Four of these hold the upper guide plate of a lift above its base plate. The lift raises a 23 kg stirring head on two vertical rods, and the upper plate takes the rods' side load.
- Base plate top at 0, upper plate underside at 204 mm. All four must match in length.
- Axes 230 mm left and right of the lift's centre, 27 mm in front of and behind it.
- One M6 × 25 screw comes through each 12 mm plate on the column's axis and reaches 13 mm into the column.
- Worst load: 200 N sideways at each column's upper end, when someone pushes the raised head.
- The upper plate may sway 0.5 mm at most under that load.
- Dry, indoors, behind a cover.
- 160 a year.

Sway sets the diameter. With both ends clamped flat, a 20 mm aluminium bar moves 200 × 204³ / (12 × 69,000 × 7,854) = 0.26 mm, about half of what is allowed. The stress is 200 × 102 / 785 = 26 MPa, so 6061-T6 is enough and steel would only add weight.

That sway holds front to back. Left to right, the plates bend over the 460 mm between the pairs of columns. The upper plate, 82.5 mm wide with the change asked for below, has only (11,880 / 460) / (15,708 / 204) = 0.34 of a pair's stiffness, so with columns alone the sway would be 0.26 × 2 × (3 × 0.34 + 2) / (6 × 0.34 + 1) = 0.52 mm even on a rigid base. The base plate bends too, which would make it about 0.9 mm: 0.4 mm too much, and thicker columns alone would not cure it. So the cover's 1.5 mm steel front, which is screwed to the base plate's front edge by two M4 screws, must tie the upper plate as well. The upper plate's designer is asked to bring its front edge 2.5 mm forward, against the sheet, with two M4 threads at mid-thickness, 200 mm left and right of the centre. The cover's designer is asked for two 4.5 mm holes to match. Until both have made these changes the joint is missing, and the sway stays at about 0.9 mm. The columns need no change for this.

Those holes have play, so the sheet holds by friction. All four M4 × 8 screws are tightened to 1.6 N m, which clamps with about 2,000 N and holds 0.15 × 2,000 = 300 N each. A lower screw takes half the sheet's push sideways and, as the rows are 216 mm apart and the screws 400 mm, up to 216 / 400 = 0.54 of it upright. The sheet therefore takes 300 / √(0.5² + 0.54²) = 408 N of the 800 N on the four columns. The other 392 N sways them 0.9 × 392 / 800 = 0.44 mm, within the 0.5 mm.

Bright bar already has a good outside. The lathe only faces it to 204 mm, chamfers the rims and taps both ends, and one length stop makes all four alike.

The M6 threads are 16 mm deep, which leaves 3 mm beyond the screw's end so that it clamps the plate before it bottoms. The faces stay 19 mm wide inside the chamfers. At about 6 kN of clamping, a joint tips only at 6,000 × 9.5 = 57 N m, against 20 N m from the push.

CAD program (FreeCAD, mm):

```python
"""Lift column."""

import math
import FreeCAD as App
import Part
from FreeCAD import Vector

UP = Vector(0, 0, 1)
DOWN = Vector(0, 0, -1)
DECK = 972
LIFT_PLATE = 12
LIFT_BED, LIFT_TOP = DECK + LIFT_PLATE, 1188
COLUMN_D = 20
COARSE = {3: 0.5, 4: 0.7, 5: 0.8, 6: 1, 8: 1.25, 10: 1.5, 12: 1.75}


def turned(points):
    """Revolves a profile of (diameter, height) corners about Z."""
    corners = [Vector(d / 2, 0, z) for d, z in points]
    profile = Part.Face(Part.makePolygon(corners + corners[:1]))
    return profile.revolve(Vector(0, 0, 0), UP, 360)


def drill(shape, d, depth, at=Vector(0, 0, 0), way=UP):
    """A hole that starts at a point and runs along way."""
    return shape.cut(Part.makeCylinder(d / 2, depth, at, way))


def tapped(shape, size, depth, at=Vector(0, 0, 0), way=UP):
    """A threaded hole at the major diameter, with the tap drill three pitches deeper."""
    pitch = COARSE[size]
    shape = drill(shape, size, depth, at, way)
    return drill(shape, tap_drill(size, pitch), depth + 3 * pitch, at, way)


def tap_drill(size, pitch):
    return math.ceil(round((size - pitch) * 10, 3)) / 10


height = LIFT_TOP - LIFT_BED
part = turned([(0, 0), (COLUMN_D - 1, 0), (COLUMN_D, 0.5), (COLUMN_D, height - 0.5), (COLUMN_D - 1, height), (0, height)])
part = tapped(part, 6, 16)
part = tapped(part, 6, 16, Vector(0, 0, height), DOWN)

result = part
Part.show(result)
```
